In a swash plate pump a tilted plate holds the pistons' shoes down. This part is the ball joint that presses on that plate while turning with the shaft. Everything is measured along the shaft from the joint's centre, outward positive.

- The plate's seat is a hollow sphere of radius 34.02 mm, 9 to 15 mm from the centre along the plate's own axis. That axis tilts up to 16.6°, so the seat wobbles over the ball once a turn at 1,800 rpm.
- Springs push outward with 1,800 N through a ring at -17, 56.5 to 75.5 mm across.
- The cylinder block's hub, 56 mm thick, reaches to +13 and must not touch.
- Shaft spline: 17 teeth, module 2.5, 20°, profile shift 0.8, teeth cut 0.1 mm thin, 47 mm over the tips, ending at +22.
- The pistons leave a free circle of 77 mm.
- Oil-wetted; 3,000 a year.

The ball has to slide under load all its life, so it is nitrided 31CrMoV9, ground to 34 mm radius. The seat's 0.02 mm larger radius leaves room for oil.

I turn it from tube. A 72 mm foot at -17 meets the spring ring and stays inside the pistons' circle. A 65 mm neck, rounded at both ends, leads to the ball, whose ground surface runs from about -10 to +22. It ends with the shaft's spline. At full tilt the seat overhangs this nose by about 1 mm on one side, which I accept.

Inside, a bore clears the hub and ends at 14.5, 1.5 mm beyond it. It tapers from 58.5 mm at the foot to 56.6 mm at that floor. The last 7.5 mm carry the spline. That is short, but turning the bush and the plate against friction asks little of it, and the bush can still slide to follow the springs. It can't keep the bush square, though. At full tilt the plate also pushes the ball sideways with 1,800 × tan 16.6° = 540 N, 18 mm from the spline's middle, and the springs are too soft to resist that. With 0.12 mm of play in 7.5 mm of spline, the foot, 35 mm from the spline's middle, swings 0.12 / 7.5 × 35 = 0.56 mm off the axis. A straight 56.3 mm bore, only 0.15 mm clear, would touch the hub. The taper leaves 1.25 mm all round at the foot, and 0.3 mm at the floor, where the swing is under 0.1 mm, so the hub stays free. The neck keeps a 3.4 mm wall.

The price is a spline that rocks once a turn, with up to 540 × 22 / 7.5 = 1,600 N on its inner end. Wear there adds to the swing, and at about 0.25 mm of play the foot would reach the hub. An endurance run has to show that the play stays below that. The spline is broached before nitriding.

The model, in OpenSCAD:

```openscad
// Spherical bush.

$fn = 180;

NECK_R = 2;
MODULE = 2.5;
PRESSURE_ANGLE = 20;
BACKLASH = 0.1;
HUB_PLAY = 0.12;
SPLINE_COUNT = 17;
SPLINE_TIP_D = 47;
SPLINE_SHIFT = 0.8;
PIVOT_X = 185;
SPHERE_R = 34;
SPACER_X = 166;
eps = 0.01;

function polar(r, angle) = r * [cos(angle), sin(angle)];

// A point of a turned outline, on a ball about the origin.
function on_ball(r, z) = [sqrt(r * r - z * z), z];

// The short arc from a to b about a centre, without its end point b.
function arc(centre, a, b) =
    let (r = norm(a - centre),
         start = atan2(a.y - centre.y, a.x - centre.x),
         end = atan2(b.y - centre.y, b.x - centre.x),
         sweep = (end - start + 540) % 360 - 180,
         steps = max(2, ceil($fn * abs(sweep) / 360)))
    [for (i = [0 : steps - 1]) centre + polar(r, start + sweep * i / steps)];

// The centre of the circle through three points.
function circle_centre(a, b, c) =
    let (u = b - a, v = c - a)
    a + [v.y * (u * u) - u.y * (v * v), u.x * (v * v) - v.x * (u * u)] / (2 * cross(u, v));

// From a shoulder through a neck onto a ball about the origin.
function ball_end(r, neck, shoulder, top) =
    let (x = neck / 2 + NECK_R,
         z = -sqrt(pow(r + NECK_R, 2) - x * x),
         foot = on_ball(r, z * r / (r + NECK_R)))
    concat(
        arc([x, shoulder + NECK_R], [x, shoulder], [neck / 2, shoulder + NECK_R]),
        [[neck / 2, shoulder + NECK_R]],
        arc([x, z], [neck / 2, z], foot),
        arc([0, 0], foot, on_ball(r, top)),
        [on_ball(r, top)]
    );

pitch_r = MODULE * SPLINE_COUNT / 2;
base_r = pitch_r * cos(PRESSURE_ANGLE);
root_r = pitch_r + MODULE * (SPLINE_SHIFT - 1.25);
foot_r = root_r + 0.25 * MODULE;
tip_r = SPLINE_TIP_D / 2 + 2 * HUB_PLAY;
thick = MODULE * (PI / 2 + 2 * SPLINE_SHIFT * tan(PRESSURE_ANGLE)) - BACKLASH + HUB_PLAY;

// Degrees from the tooth's middle to its involute flank.
function half_angle(r) =
    let (roll = acos(min(base_r / r, 1)))
    (thick / 2 / pitch_r + tan(PRESSURE_ANGLE) - tan(roll)) * 180 / PI - PRESSURE_ANGLE + roll;

// One flank of the broached hole, from root to tip for sign -1 and back for sign 1.
function hub_flank(k, sign) =
    let (radii = sign < 0 ? [foot_r, (foot_r + tip_r) / 2, tip_r]
                          : [tip_r, (foot_r + tip_r) / 2, foot_r],
         p = [for (r = radii) polar(r, sign * half_angle(r) + 360 / SPLINE_COUNT * k)])
    concat(arc(circle_centre(p[0], p[1], p[2]), p[0], p[2]), [p[2]]);

// The broached hole that takes a spline.
module broach(start, end) {
    translate([0, 0, start])
        linear_extrude(end - start)
            polygon([for (k = [0 : SPLINE_COUNT - 1], sign = [-1, 1]) each hub_flank(k, sign)]);
}

// The hole that the broach starts from.
hub_bore = 2 * foot_r - 0.1;

HUB_END = PIVOT_X + 13;
CYLINDER_HUB_D = 56;
SKIRT = SPACER_X + 2 - PIVOT_X;
NOSE = 22;
BUSH_D = 72;
BUSH_NECK_D = 65;
BUSH_SHOULDER = SKIRT + 3;
BUSH_FLOOR = HUB_END + 1.5 - PIVOT_X;
// The bore widens toward the foot, which swings furthest on the spline's play.
FLOOR_GAP = 0.3;
FOOT_GAP = 1.25;

module spherical_bush() {
    rotate_extrude()
        polygon(concat(
            [[BUSH_D / 2, SKIRT], [BUSH_D / 2, BUSH_SHOULDER]],
            ball_end(SPHERE_R, BUSH_NECK_D, BUSH_SHOULDER, NOSE),
            [
                [hub_bore / 2, NOSE],
                [hub_bore / 2, BUSH_FLOOR],
                [CYLINDER_HUB_D / 2 + FLOOR_GAP, BUSH_FLOOR],
                [CYLINDER_HUB_D / 2 + FOOT_GAP, SKIRT]
            ]
        ));
}

difference() {
    spherical_bush();
    broach(BUSH_FLOOR - eps, NOSE + eps);
}
```
